Close the service window in the nose of a robot's wrist. The window is 18 x 56 mm in a flat, upright face, with an M3 thread 36 mm above its middle and another 36 mm below. A closed-cell foam gasket, 32 x 86 mm with 10 mm corners and 8 mm thick, lies round the window. It has to be pressed evenly to 5 mm, and spacers 6 mm across and 5 mm long stand round the screws to set that.

The squeezed foam pushes back with about 90 N over its whole face. Fitters open the window to reach the leads behind it, so the cover comes off often. It is seen from the front and matches the white arm. The hall is dusty but dry. One per robot, 300 a year.

Only two screws hold the lid, 72 mm apart, so it has to be stiff enough to press the foam between them. I treat it as a beam 30 mm wide under 90 N. In 2 mm aluminium the stress is 90 × 72 / 8 / 20 = 41 MPa and the middle bows by about 0.3 mm, a tenth of the foam's 3 mm squeeze. In 1 mm sheet a steady 90 N would bow it eight times as far, by 2.5 mm. The foam pushes less as the lid gives way, so the bow would settle at about 1.5 mm, and the foam would be pressed only half as far at the middle as at the screws.

The lid measures 30 x 84 mm with 9 mm corners, so the gasket shows 1 mm all round. The holes are 3.4 mm, plain clearance for M3, and the screws clamp the lid on the spacers.

It is a flat blank cut by laser from 5052 sheet and painted white. No bend or tool is needed.

The part in OpenSCAD (millimetres):

```openscad
// Wrist lid.

$fn = 96;

CLEARANCE = 3.4;  // M3
SHEET = 2;
NOSE_LID = [32, 86];
CORNER = 9;

NOSE_HOLES = [for (side = [-1, 1]) [0, side * (NOSE_LID[1] / 2 - 7)]];

eps = 0.01;

module box_outline(length, width, corner) {
    offset(r = corner)
        square([length - 2 * corner, width - 2 * corner], center = true);
}

difference() {
    linear_extrude(SHEET)
        box_outline(NOSE_LID[0] - 2, NOSE_LID[1] - 2, CORNER);
    for (p = NOSE_HOLES)
        translate([p[0], p[1], -eps])
            cylinder(d = CLEARANCE, h = SHEET + 2 * eps);
}
```
